- Steadies the top of a robot's 7.5 kg battery, whose base is already screwed down.
- Datum: the battery's long centreline, and the top faces of the trays in front of and behind it.
- The battery is 115 mm wide, and its top lies 65 mm above the trays. The front tray begins 74 mm from the centreline, the rear one 71 mm.
- The battery comes up from below and then slides 12 mm along its length. Nothing may block either move.
- A foam pad, 6 mm thick and squeezed to 4 mm, goes between this part and the battery.
- Load: 55 N at the top, along the robot's travel and across the battery, from a 3 g knock.
- Indoors, dry. 240 a year, two to a battery.

Since the battery rises from below and slides lengthways, the strap may stand only over it and along its long sides. That makes it a hat: two feet, two legs and a bridge, with the underside and both ends open.

The legs' inner faces are 120 mm apart, 2.5 mm clear of the battery on each side. The bridge lies 69 mm above the trays, which leaves the foam its 4 mm.

It is a strip of 5052-H32, 22 mm wide and 2 mm thick, folded four times with a 2 mm inner radius. Under 55 N each leg takes half the force at a height of 69 mm, or 1.9 N m at the upper bend. On 22 × 2 mm that is about 130 MPa, below the sheet's yield.

Each foot runs out to 90 mm and has one clearance hole for M4 at 82 mm, outside the leg, where a driver comes straight down.

The model, in build123d:

```python
"""Battery strap."""

from math import hypot
from build123d import *

FLOOR_Z = 54
TRAY_Z = 165
TRAY_T = 4
BATTERY = (290, 115, 180)  # length, width, height
STRAP_T = 2
STRAP_W = 22
STRAP_SCREW_Y = 82
BATTERY_TOP = FLOOR_Z + BATTERY[2]
PAD_FITTED = 4
CLEAR = {2: 2.4, 2.5: 2.9, 3: 3.4, 4: 4.5, 5: 5.5, 6: 6.6, 8: 9}
DOWN = (Align.CENTER, Align.CENTER, Align.MAX)
Z = Vector(0, 0, 1)


def on(place, points):
    return [place * Pos(*point) for point in points]


def drill(places, d, depth):
    with Locations(*places):
        Cylinder(d / 2, depth, align=DOWN, mode=Mode.SUBTRACT)


def pierce(places, d, thickness):
    """A hole through sheet."""
    drill([place * Pos(0, 0, 0.5) for place in places], d, thickness + 1)


def outline(points, plane=Plane.XY):
    """A polygon; a third number rounds that corner."""
    with BuildSketch(plane) as sketch:
        turn = sum(a[0] * b[1] - a[1] * b[0] for a, b in zip(points, [*points[1:], points[0]]))
        Polygon(*[p[:2] for p in (points if turn > 0 else points[::-1])], align=None)
        for radius in {p[2] for p in points if len(p) > 2 and p[2]}:
            fillet([v for v in sketch.vertices() if any(p[2:] == (radius,) and hypot(v.X - p[0], v.Y - p[1]) < 1e-4 for p in points)], radius)
    return sketch.sketch


def folded(path, thickness, radius, plane=Plane.XY):
    """The edge of a folded sheet that lies to the left of path; radius is the inner one."""
    path = [Vector(*p) for p in path]
    ways = [(b - a).normalized() for a, b in zip(path, path[1:])]
    near, far = [], []
    for point, before, after in zip(path, [ways[0], *ways], [*ways, ways[-1]]):
        turn = before.cross(after).Z
        mitre = point + Z.cross(before + after) * (thickness / (1 + before.dot(after)))
        radii = (0, 0) if abs(turn) < 1e-9 else (radius + thickness, radius) if turn > 0 else (radius, radius + thickness)
        near.append((point.X, point.Y, radii[0]))
        far.append((mitre.X, mitre.Y, radii[1]))
    return outline(near + far[::-1], plane)


def across(x):
    """A plane for side views (y, z)."""
    return Plane.YZ.offset(x)


half, rise, foot = BATTERY[1] / 2 + 2.5, BATTERY_TOP + PAD_FITTED - TRAY_Z - TRAY_T, STRAP_SCREW_Y + 8
with BuildPart() as strap:
    extrude(folded([(-foot, 0), (-half, 0), (-half, rise), (half, rise), (half, 0), (foot, 0)], STRAP_T, STRAP_T, across(0)), amount=STRAP_W / 2, both=True)
    pierce(on(Pos(0, 0, STRAP_T), [(0, -STRAP_SCREW_Y), (0, STRAP_SCREW_Y)]), CLEAR[4], STRAP_T)

result = strap.part
```
